- Closes the cable hatch at the rear of a robot's turret against coolant mist and swarf.
- Datum: the turret's vertical axis, with x towards the rear.
- Seat: a flat machined face from x = 73 mm, 130 mm wide, bounded outside by radius 155 mm. Inside it ends at the motor well, radius 100 mm, which must stay open.
- Four M4 threads at x = 94 and 134 mm, 59.5 mm to each side.
- A rubber cable seal, 28 mm wide, sits in a slot in the wall between hatch and well, from radius 100 to 110 mm. It stands 1.2 mm above the seat and must be pressed flush.
- Taken off for cable work; 400 a year.

The seat is flat, so a flat plate with sealant under it is enough. Laser cutting suits the outline, which has two arcs: 155 mm radius outside, level with the hatch's wall, and 100 mm inside, level with the motor well.

The inner arc matters most. It carries the lid right across the wall to the well, so the lid covers the whole cable seal and squeezes it by 1.2 mm. A lid that ended at the hatch's opening would leave the slot open at the top.

The front edge is at x = 86 mm, at most 10 mm inside the end of the machined face, since the well leaves no seat ahead of x = 76 mm. Four 4.5 mm holes take the M4 screws. The sheet is 2 mm DC01, tumbled to take off the burrs and painted.

The part in FreeCAD (millimetres):

```python
"""Hatch lid."""

import math
import FreeCAD as App
import Part
from FreeCAD import Vector

CLEAR = {3: 3.4, 4: 4.5, 5: 5.5, 6: 6.6, 8: 9, 10: 11, 12: 13.5, 16: 18}
LID_THICK = 2
DISC_R = 156
WELL_INSIDE = 100
HATCH_HALF = 65
HATCH_WALL = 11

HATCH_SPOTS = [(x, y * (HATCH_HALF - HATCH_WALL / 2)) for x in (94, 134) for y in (-1, 1)]


def hatch_lid_blank():
    left, rim = 86, DISC_R - 1
    well_y = math.sqrt(WELL_INSIDE**2 - left**2)
    rim_x = math.sqrt(rim**2 - HATCH_HALF**2)

    well_low, well_high = Vector(left, -well_y, 0), Vector(left, well_y, 0)
    left_low, left_high = Vector(left, -HATCH_HALF, 0), Vector(left, HATCH_HALF, 0)
    rim_low, rim_high = Vector(rim_x, -HATCH_HALF, 0), Vector(rim_x, HATCH_HALF, 0)

    edges = [
        Part.makeLine(well_low, left_low),
        Part.makeLine(left_low, rim_low),
        Part.Arc(rim_low, Vector(rim, 0, 0), rim_high).toShape(),
        Part.makeLine(rim_high, left_high),
        Part.makeLine(left_high, well_high),
        Part.Arc(well_high, Vector(WELL_INSIDE, 0, 0), well_low).toShape(),
    ]
    return Part.Face(Part.Wire(edges))


lid = hatch_lid_blank().extrude(Vector(0, 0, LID_THICK))
holes = [Part.makeCylinder(CLEAR[4] / 2, LID_THICK + 2, Vector(x, y, -1)) for x, y in HATCH_SPOTS]

result = lid.cut(holes)
Part.show(result)
```
